- Closes the lower end of the hollow plunger in an ankle strut. Oil passes it freely as the plunger goes in, and is blocked on the way out.
- Datum: the plunger's lower end face, heights into the plunger.
- Plunger: M37 × 1 thread, 5 mm deep, end flange 43.8 mm across, running in a 44 mm bore.
- Central return tube, 7 mm, slides through and must be sealed with an O-ring of 1.5 mm cord.
- Check plate: loose steel ring 25 × 12.3 × 0.4 mm, lying 5 mm up and lifting 0.8 mm. A nut with M10 × 0.75 thread guides it.
- A floating piston above, with an 18 mm recess 3.5 mm deep in its underside, must be stopped with the recess's roof at 9.8 mm, so its lower face at 6.3 mm.
- At full stroke the underside lands on a rubber ring with a 25 mm hole.
- Flow: 1,257 mm² of plunger at 0.5 m/s. Pressure from above: up to 75 bar.
- ISO VG 15 oil, −20 °C. 250 a year.

This is a small round part with threads at two diameters, so it is turned from 7075-T6 bar and then drilled.

Six 3.5 mm ports on a 19.5 mm circle give 58 mm². The plunger's 628 cm³/s then passes at 11 m/s, and the raised plate's rim opens 63 mm², so it throttles the flow no more than the ports do. The ports end 11.5 mm from the axis. That lies inside the plate's 12.5 mm edge, which covers them on the way back, and inside the rubber ring's hole.

A 42.6 mm head, 1.5 mm thick, seats on the plunger's end and passes the landing load straight into it. When oil is held back, 75 bar pushes the piston out with 8 kN. Over half of the 2.8 mm of full thread that is about 50 MPa in shear. The 10 mm hub carries the nut and ends at 9.8 mm as the floating piston's stop. The bore is 7.1 mm, with the tube's seal groove inside.

The model, in build123d:

```python
"""Foot valve piston."""

import math
from dataclasses import dataclass
from build123d import *

ANKLE_Z = 37
TOE_PIN = (-172, 40)  # x, z
LEAN = 11  # the shin, forward, with the foot strut fully out
FORK_PIN = (-5, 57)  # from the ankle, across and along the shin
LEAD_IN, BREAK = 0.5, 0.3
PIN = 10
EYE_WIDTH = 32  # upright and toe eye
SPIGOT = 12
PLUG = 9.5
PLUNGER_FLANGE = 8
PISTON_HEAD = 1.5
PISTON_THREAD = 5
OIL_NOTCH = 8
OIL_NOTCH_ROOT = 0.2
BUMP_RING = (25, 3)
TOPOUT_RING = 2
STATIC_GROOVE = 2
STATIC_SQUEEZED = 1.2
TUBE = 7
TUBE_REACH = 6
HUB = 10
HUB_LENGTH = 4.8
PORT, PORT_CIRCLE, PORTS = 3.5, 19.5, 6
FLOAT_LENGTH = 9.5
FLOAT_WEB = 6
RESERVE = 3.5  # at 20 C the floating piston stands so far off its stop, which is more than the oil shrinks down to -30 C
FLOAT_AT = PISTON_THREAD + HUB_LENGTH + RESERVE + FLOAT_WEB - FLOAT_LENGTH


def along_shin(x, z):
    """From the shin's own x and z to the foot's."""
    c, s = math.cos(math.radians(LEAN)), math.sin(math.radians(LEAN))
    return x * c - z * s, ANKLE_Z + x * s + z * c


@dataclass(frozen=True)
class Strut:
    span: tuple  # from the lower pin to the upper, fully out
    stroke: float
    rod: float  # the plunger, outside and inside
    rod_bore: float
    spare: float  # it could go so much further out than the linkage lets it
    rod_top: float
    rim: float  # the flange's top, left whole over its oil notches
    rim_gap: float  # between the flange's top and the barrel
    eye_width: float
    eye_bore: float
    base: float
    floor: float  # of the oil room
    spot_face: float  # round the adjuster's gland
    skin: tuple  # the body, from its base to the collar
    thread: float  # between body and collar
    collar_at: float
    collar_length: float
    collar: float
    collar_band: float

    length = property(lambda s: math.hypot(*s.span))
    tilt = property(lambda s: math.degrees(math.atan2(*s.span)))
    barrel = property(lambda s: s.rod + 4)
    sleeve = property(lambda s: s.barrel + 0.6)
    top = property(lambda s: s.collar_at + SPIGOT)
    plug = property(lambda s: s.rod_bore + 1)  # the threads in the plunger's upper and lower end
    piston = property(lambda s: s.rod_bore + 3)
    rod_at = property(lambda s: s.floor + BUMP_RING[1] + s.stroke + PISTON_HEAD)
    ledge = property(lambda s: s.rod_at + PLUNGER_FLANGE + s.spare)  # the top-out ring lies on it, under the guide sleeve
    sleeve_at = property(lambda s: s.ledge + TOPOUT_RING)
    notches_at = property(lambda s: (s.rod + OIL_NOTCH) / 2 + OIL_NOTCH_ROOT)
    float_stroke = property(lambda s: round(s.stroke * (s.rod / s.rod_bore) ** 2, 1))
    float_room = property(lambda s: round(s.rod_top - PLUG - s.rod_at - FLOAT_AT - FLOAT_LENGTH, 1))
    tube_top = property(lambda s: s.rod_at + TUBE_REACH)


FOOT = Strut(span=(along_shin(*FORK_PIN)[0] - TOE_PIN[0], along_shin(*FORK_PIN)[1] - TOE_PIN[1]), stroke=24.4, rod=40, rod_bore=34, spare=0, rod_top=122,
             rim=1.2, rim_gap=0.35,  # the rim boxes in the top-out ring, which is the ankle's rear stop, and the oil passes round it
             eye_width=EYE_WIDTH, eye_bore=PIN, base=14, floor=22, spot_face=21,  # lets a 14 mm socket, 19.8 across, down to the gland's seat
             skin=((22.2, 14), (23.7, 15.5), (26, 59)), thread=50, collar_at=59, collar_length=33, collar=55.4, collar_band=8.5)


def stretches(points, closed=True):
    """The lines and tangent arcs of an outline: (start, end, middle of the arc or None, radius)."""
    turns = []
    for k, p in enumerate(points):
        here = Vector(p[0], p[1])
        if len(p) < 3 or not p[2] or not closed and k in (0, len(points) - 1):
            turns.append((here, here, None, 0))
            continue
        back, on = ((Vector(q[0], q[1]) - here).normalized() for q in (points[k - 1], points[(k + 1) % len(points)]))
        half = math.radians(back.get_angle(on)) / 2
        reach = p[2] / math.tan(half)
        turns.append((here + back * reach, here + on * reach, here + (back + on).normalized() * (p[2] / math.sin(half) - p[2]), p[2]))
    out = []
    for k, turn in enumerate(turns):
        if turn[2] is not None:
            out.append(turn)
        following = turns[(k + 1) % len(turns)][0]
        if (closed or k < len(turns) - 1) and (following - turn[1]).length > 1e-6:
            out.append((turn[1], following, None, 0))
    return out


def outline(points):
    """The face inside an outline."""
    if sum(a[0] * b[1] - b[0] * a[1] for a, b in zip(points, [*points[1:], points[0]])) < 0:
        points = points[::-1]
    return Face(Wire([Edge.make_three_point_arc(a, m, b) if r else Edge.make_line(a, b) for a, b, m, r in stretches(points)]))


def grooved(r, bottom, start, width):
    """Profile points of a square groove, in the direction of width."""
    return [(r, start), (bottom, start), (bottom, start + width), (r, start + width)]


def section(profile):
    """A turned piece's half section (radius, z), to revolve about z."""
    return Plane.XZ * outline(profile)


def piston_outside(s):
    """From the hub's end down to the head; z = 0 is the plunger's lower end."""
    r, head, top = s.piston / 2, s.barrel / 2 - 0.7, PISTON_THREAD + HUB_LENGTH
    return [(HUB / 2 - 0.5, top), (HUB / 2, top - 0.5), (HUB / 2, PISTON_THREAD + 1.1), (HUB / 2 - 0.5, PISTON_THREAD + 1.1), (HUB / 2 - 0.5, PISTON_THREAD),
            (r - 0.7, PISTON_THREAD), (r, PISTON_THREAD - 0.7), *grooved(r, r - 0.75, 1.5, -1.5)[:3], (head, 0), (head, BREAK - PISTON_HEAD), (head - BREAK, -PISTON_HEAD)]


TUBE_SEAL_AT = 0.5
PISTON_BORE = TUBE + 0.1
s = FOOT

with BuildPart() as piston:
    bore = [(PISTON_BORE / 2 + LEAD_IN, -PISTON_HEAD), (PISTON_BORE / 2, LEAD_IN - PISTON_HEAD), *grooved(PISTON_BORE / 2, TUBE / 2 + STATIC_SQUEEZED, TUBE_SEAL_AT, STATIC_GROOVE)]
    revolve(section([(PISTON_BORE / 2, PISTON_THREAD + HUB_LENGTH), *piston_outside(s), *bore]), Axis.Z)
    with PolarLocations(PORT_CIRCLE / 2, PORTS):
        Cylinder(PORT / 2, 40, mode=Mode.SUBTRACT)

result = piston.part
```
